- Ties together the lower ends of two servos in the waist of a small walking robot, and closes the waist from below.
- Datum: middle of the front edge of the face that lies on the servos. x runs across, y back, z away from the servos.
- Two servos, each 20 mm wide, at x = ±20. Their ends rest on z = 0 and their cases end at y = 24.
- Their ears lie in front of y = 0 on rubber grommets with 6.4 mm lips. Ear holes are at x = ±15 and ±25, z = 4.
- Each servo's lead leaves through a boot 6 wide (x) and 3 thick (y), at x = ±20, y = 21.
- Between the servos a block rests on z = 0, to be held from below at x = 0, y = 10.
- A circuit board stands at y = 26.5.
- Per servo: 12 N in a footfall, and 0.54 N m stall torque shared with an ear 48 mm away.
- Indoors; 10 a year.

The plate has to hold four ear screws in its front edge, so its thickness matters most. The grommet lips reach z = 4 + 3.2 = 7.2 mm, and 7.5 mm of wood backs them fully. It also leaves 2.4 mm beside a 2.2 mm screw, where 6 mm stock would leave 0.9 mm and split.

It is pine, resawn to 7.5 mm and cut to 60 x 24 mm, which covers three case widths and ends flush with the cases. Stall torque puts 0.54 / 0.048 = 11 N on each ear, which is little for two screws. Their pilots are 1.4 mm across and 14 mm deep.

Two notches, 10 wide and 6 deep, let the lead boots through with 2 mm at each side and 1.5 mm in front. The pilots end 4 mm short of them. One countersunk hole at x = 0, y = 10 takes the screw into the block.

The part in CadQuery (millimetres):

```python
"""Lower plate."""

import cadquery as cq

PLATE_T = 7.5  # resawn from 13 x 38: ear screws would split the edge of 6 mm stock
SUNK_D = 4.4
PILOT_D = 1.4
EAR_PILOT_DEPTH = 14
CLEAR_D = 2.4
SERVO_L = 40
SERVO_W = 20
SERVO_DOWN = 25.5
EAR_PITCH, EAR_ACROSS = 48, 10
EAR_OUT = (EAR_PITCH - SERVO_L) / 2  # from the case's end to its ear holes
GROMMET_LIP = 1.5
SEAT = GROMMET_LIP  # from the ear to the wood
HIP_X = SERVO_W
WAIST_W, WAIST_D, CLOSING_Y = 3 * SERVO_W, SERVO_DOWN - SEAT, 10  # flush with the cases; the closing screw stands clear of the tip of the screw that holds the circuit board to the block
NOTCH_W, NOTCH_D, NOTCH_R = 10, 6, 2


def pair(pitch):
    return -pitch / 2, pitch / 2


notches = (
    cq.Workplane("XY")
    .pushPoints([(x, WAIST_D) for x in pair(2 * HIP_X)])
    .rect(NOTCH_W, 2 * NOTCH_D)
    .extrude(PLATE_T)
    .edges("|Z")
    .fillet(NOTCH_R)
)

plate = (
    cq.Workplane("XY")
    .box(WAIST_W, WAIST_D, PLATE_T, centered=(True, False, False))
    .cut(notches)
    .copyWorkplane(cq.Workplane("XZ"))
    .pushPoints([(x + dx, EAR_OUT) for x in pair(2 * HIP_X) for dx in pair(EAR_ACROSS)])
    .hole(PILOT_D, EAR_PILOT_DEPTH)
    .copyWorkplane(cq.Workplane("XY", origin=(0, CLOSING_Y, PLATE_T)))
    .cskHole(CLEAR_D, SUNK_D, 90)
)

result = plate
```
